This is the wheel-side half of a small gearmotor's housing, 80,000 a year, for dry indoor use; measure from the output shaft's axis and the joint plane, with the motor behind. It carries a 7.2 mm journal that sees about 17 N at stall, the end of a 2 mm gear pin 11.25 mm behind (it reaches 9.8 mm from the joint), and half of a motor 20.1 mm across and 15.1 mm over its flats, whose front lies 25.8 mm behind and has a 6.1 mm boss. Gears sweep 9.3 mm around the shaft and 7.9 mm around the pin, up to 8.1 mm from the joint. The motor's pinion, 5.2 mm across, turns on the motor's axis in the joint plane, 15.8 to 22.8 mm behind. The other half brings two 1.8 mm dowels at 8.2 mm ahead and 8.2 mm to each side, and takes two 2 mm screws 22.9 mm behind, 4.9 mm to each side. Two M3 screws, 16.8 or 17.5 mm apart and 20.6 mm behind, clamp the outer face, 9.4 mm from the joint, with 170 N each; a stretched strap with 4 mm wide windows holds the motor in.

The half is moulded in ABS and parted at the joint face, so gear room, motor seat and bores draw along one axis. Most faces have 0.6 to 1 degree of draft; the journal bore has none. Walls are mostly 1.2 mm. The shaft runs straight in that wall in a 7.3 mm bore: 17 N over about 0.9 x 7.2 mm is 2.6 MPa, so no bush is needed.

The gear pin's end would come through a 1.2 mm wall, so a 4 mm peg outside gives its blind socket 2 mm of depth. The M3 holes are oblong and take both pitches, and solid corners around them carry the clamping force. Screw heads sink 1.9 mm, and a cone inside keeps wall around each sink. The dowel holes run 8.2 mm deep, which also cores out the thick nose corners.

The neck holds the motor over some 11 mm with 0.1 mm of play. Its hook has a ramp toward the motor's end, where the strap rides up, and a steep face that then holds it. A half-thickness lug with a 2.8 mm hole stands at the nose.

CAD program (CadQuery, mm):

```python
"""Outer case."""

import math
import cadquery as cq

SIDES = (1, -1)
DRAFT, FINE_DRAFT = 1, 0.6  # the finer one for holes, seats and thin walls
SHUT_OFF = 3  # lean of faces on which a mould's halves shut
SLOPE, FINE_SLOPE = (math.tan(math.radians(angle)) for angle in (DRAFT, FINE_DRAFT))
SCREW_PITCH = 16.8  # the closer of the M3 screws' two pitches
CASE_NOSE, CASE_BACK, CASE_H, CASE_T = 11.2, -25.8, 22.5, 18.8
CASE_WALL = 1.2
CASE_NOSE_R, CASE_BACK_R, CASE_EDGE_R = 4, 0.8, 0.4
NECK_L, NECK_D, NECK_T = 12, 22.2, 17.3
MOUNT_X, MOUNT_PITCH, MOUNT_D, MOUNT_WALL = -20.6, 17.5, 3.1, 1.1  # the TT standard's holes, drawn out inward to SCREW_PITCH
LUG_L, LUG_H, LUG_T, LUG_HOLE = 5, 5, 2.6, 2.8
HOOK_X, HOOK_L, HOOK_W, HOOK_H = -31, 3, 3.6, 2  # from the face that holds the strap
PEG_D, PEG_H = 4, 2
CASE_SCREW_AT = (-22.9, 4.9)
CASE_SCREW_SINK = (4, 1.9)
SINK_WALL = 0.9
CASE_SCREW_CLEAR = 2.2
CASE_BOSS_D = 4
DOWEL_AT = (8.2, 8.2)
DOWEL_D = 1.8
DOWEL_PLAY = 0.08
JOURNAL_D = 7.2
PIN_D = 2
GEAR_PIN_L = 18
PIN_PLAY = 0.02
JOURNAL_PLAY = 0.1
END_PLAY = 0.1
LEAD_IN = 0.3
MODULE = 0.5
STEP_PINION, STEP_WHEEL = (15, 0.2, 1), (30, -0.2, 1)  # the last two stages are alike
PIN_X = -MODULE * (STEP_PINION[0] + STEP_WHEEL[0]) / 2
CAN_D = 20.1
CAN_FLATS = 15.1
CAN_WALL = 0.5
FRONT_BOSS = (6.1, 1.6)
HALF_T = CASE_T / 2
CEILING = HALF_T - CASE_WALL


def both_sides(*places):
    """Each place and its mirror image across the x axis."""
    return sorted({(x, side * y) for x, y in places for side in SIDES})


def double_d(diameter, flats, x):
    """A circle with two flats, which face +z and -z, at that x."""
    r, h = diameter / 2, flats / 2
    w = math.sqrt(r**2 - h**2)
    return (
        cq.Workplane("YZ", origin=(x, 0, 0))
        .moveTo(w, -h)
        .threePointArc((r, 0), (w, h))
        .lineTo(-w, h)
        .threePointArc((-r, 0), (-w, -h))
        .close()
        .val()
    )


def cone(bottom_r, top_r, height):
    """An upright cone that stands on z = 0."""
    return cq.Workplane(obj=cq.Solid.makeCone(bottom_r, top_r, height))


def lead_in(diameter):
    """The chamfer at the mouth of a bore that opens toward z = 0."""
    return cone(diameter / 2 + LEAD_IN, diameter / 2 - END_PLAY, LEAD_IN + END_PLAY)


def cored_hole(diameter, length, led_in=False):
    """A moulded hole of that diameter at its far end; it opens toward z = 0."""
    mouth = diameter + 2 * length * FINE_SLOPE
    pin = cone(mouth / 2, diameter / 2, length)
    if led_in:
        pin = pin.union(lead_in(mouth))
    return pin


def case_skin():
    """The outside of a case half, from the joint face at z = 0."""
    neck_end = CASE_BACK - NECK_L
    outline = (
        cq.Sketch()
        .push([((CASE_NOSE + CASE_BACK) / 2, 0)])
        .rect(CASE_NOSE - CASE_BACK, CASE_H)
        .reset()
        .vertices(">X")
        .fillet(CASE_NOSE_R)
        .reset()
        .vertices("<X")
        .fillet(CASE_BACK_R)
        .reset()
    )
    body = (
        cq.Workplane("XY")
        .placeSketch(outline)
        .extrude(HALF_T, taper=DRAFT)
        .faces(">Z")
        .edges()
        .fillet(CASE_EDGE_R)
    )
    lug = (
        cq.Workplane("XY")
        .placeSketch(cq.Sketch().rect(2 * LUG_L, LUG_H).vertices().fillet(LUG_H / 4).reset())
        .extrude(LUG_T / 2, taper=DRAFT)
        .translate((CASE_NOSE, 0, 0))
    )
    neck_front = CASE_BACK + CASE_WALL / 2
    neck_side = (
        cq.Workplane("XZ")
        .polyline([
            (neck_end, 0),
            (neck_front, 0),
            (neck_front, NECK_T / 2),
            (neck_end + NECK_T / 2 * math.tan(math.radians(SHUT_OFF)), NECK_T / 2),
        ])
        .close()
        .extrude(NECK_D, both=True)
    )
    neck = (
        cq.Workplane("YZ", origin=(neck_end - CASE_WALL, 0, 0))
        .circle(NECK_D / 2)
        .extrude(NECK_L + 3 * CASE_WALL)
        .intersect(neck_side)
    )
    # the strap rides up its ramp
    hook = (
        cq.Workplane("XY")
        .wedge(
            HOOK_L, HOOK_H, HOOK_W,
            HOOK_L / 2, HOOK_H * SLOPE, HOOK_L - HOOK_H * SLOPE, HOOK_W - HOOK_H * SLOPE,
            centered=(False, False, True),
        )
        .rotate((0, 0, 0), (1, 0, 0), 90)
        .translate((HOOK_X - HOOK_L, 0, NECK_T / 2))
    )
    return body.union(lug).union(neck).union(hook)


def gear_room(z):
    """The gears' room at height z: round at the nose, and clear of the corners that the screws pass."""
    lean = z * SLOPE
    side, back = CASE_H / 2 - CASE_WALL - lean, CASE_BACK + CASE_WALL + lean
    corner_x, corner_y = MOUNT_X + MOUNT_D / 2 + MOUNT_WALL + lean, CASE_SCREW_AT[1] - CASE_BOSS_D / 2 - lean
    rim = [(corner_x, side), (corner_x, SCREW_PITCH / 2 - MOUNT_WALL - lean), (CASE_SCREW_AT[0] + CASE_BOSS_D / 4 + lean, corner_y), (back, corner_y)]
    outline = (
        cq.Workplane("XY", origin=(0, 0, z))
        .moveTo(0, -side)
        .threePointArc((side, 0), (0, side))
        .polyline(rim + [(x, -y) for x, y in rim[::-1]], includeCurrent=True)
        .close()
        .val()
    )
    room = cq.Face.makeFromWires(outline)
    corners = [v for v in room.Vertices() if back + CASE_WALL < v.X < -CASE_WALL]
    return room.fillet2D(CASE_WALL, corners).outerWire()


def mount_holes():
    mouth = MOUNT_D + 2 * HALF_T * FINE_SLOPE
    return (
        cq.Workplane("XY")
        .pushPoints(both_sides((MOUNT_X, (MOUNT_PITCH + SCREW_PITCH) / 4)))
        .slot2D((MOUNT_PITCH - SCREW_PITCH) / 2 + mouth, mouth, 90)
        .extrude(HALF_T, taper=FINE_DRAFT)
    )


def motor_seat():
    mouth = CASE_BACK - NECK_L
    sections = [
        double_d(CAN_D + play, CAN_FLATS + play, x)
        for x, play in ((mouth, END_PLAY + 4 * LEAD_IN), (mouth + 3 * LEAD_IN, END_PLAY), (CASE_BACK + CASE_WALL, END_PLAY))
    ]
    pivot_z = CAN_FLATS / 2 - 2 * CAN_WALL
    reach = (
        cq.Workplane("XZ")
        .polyline([
            (mouth - CASE_WALL, -CAN_D),
            (CASE_BACK + (pivot_z + CAN_D) * FINE_SLOPE, -CAN_D),
            (CASE_BACK + (pivot_z - CAN_D) * FINE_SLOPE, CAN_D),
            (mouth - CASE_WALL, CAN_D),
        ])
        .close()
        .extrude(CAN_D, both=True)
    )
    return cq.Workplane(obj=cq.Solid.makeLoft(sections, True)).intersect(reach)


def case_half():
    """What both halves share: gear room, motor seat and journal bore."""
    room = (
        cq.Workplane(obj=cq.Solid.makeLoft([gear_room(0), gear_room(CEILING)], True))
        .faces(">Z")
        .edges()
        .fillet(CASE_EDGE_R)
    )
    # centres the motor's boss
    boss_hole = (
        cq.Workplane("YZ", origin=(CASE_BACK, 0, 0))
        .circle((FRONT_BOSS[0] + END_PLAY) / 2)
        .extrude(FRONT_BOSS[1] + END_PLAY)
    )
    journal_bore = cq.Workplane("XY").circle((JOURNAL_D + JOURNAL_PLAY) / 2).extrude(CASE_T, both=True)
    lug_hole = (
        cq.Workplane("XY")
        .center(CASE_NOSE + LUG_L / 2, 0)
        .circle(LUG_HOLE / 2)
        .extrude(CASE_T, both=True)
    )
    return (
        case_skin()
        .cut(room)
        .cut(motor_seat())
        .cut(boss_hole)
        .cut(journal_bore)
        .cut(lead_in(JOURNAL_D + JOURNAL_PLAY).translate((0, 0, CEILING)))
        .cut(lug_hole)
    )


def case_screw_sinks():
    return (
        cq.Workplane("XY", origin=(0, 0, HALF_T - CASE_SCREW_SINK[1]))
        .pushPoints(both_sides(CASE_SCREW_AT))
        .circle(CASE_SCREW_SINK[0] / 2)
        .extrude(CASE_SCREW_SINK[1])
    )


def case_peg():
    return (
        cone(PEG_D / 2, PEG_D / 2 - PEG_H * SLOPE, PEG_H)
        .faces(">Z")
        .edges()
        .fillet(CASE_EDGE_R)
        .translate((PIN_X, 0, HALF_T))
    )


sink_d, sink_depth = CASE_SCREW_SINK
case = case_half().union(case_peg())
for x, y in both_sides(CASE_SCREW_AT):  # keeps the wall under the screw heads
    sink_wall = cone(sink_d / 2 + SINK_WALL, sink_d / 2 + SINK_WALL + sink_depth * SLOPE, sink_depth)
    case = case.union(sink_wall.translate((x, y, CEILING - sink_depth)))
case = case.cut(case_screw_sinks()).cut(mount_holes())
for x, y in both_sides(CASE_SCREW_AT):
    case = case.cut(cored_hole(CASE_SCREW_CLEAR, HALF_T - sink_depth).translate((x, y, 0)))
case = case.cut(
    cored_hole(PIN_D + PIN_PLAY, GEAR_PIN_L - 2 * CEILING + 4 * END_PLAY, led_in=True).translate((PIN_X, 0, CEILING))
)
for x, y in both_sides(DOWEL_AT):
    case = case.cut(
        cored_hole(DOWEL_D + DOWEL_PLAY - 2 * CEILING * FINE_SLOPE, CEILING, led_in=True).translate((x, y, 0))
    )

result = case
```
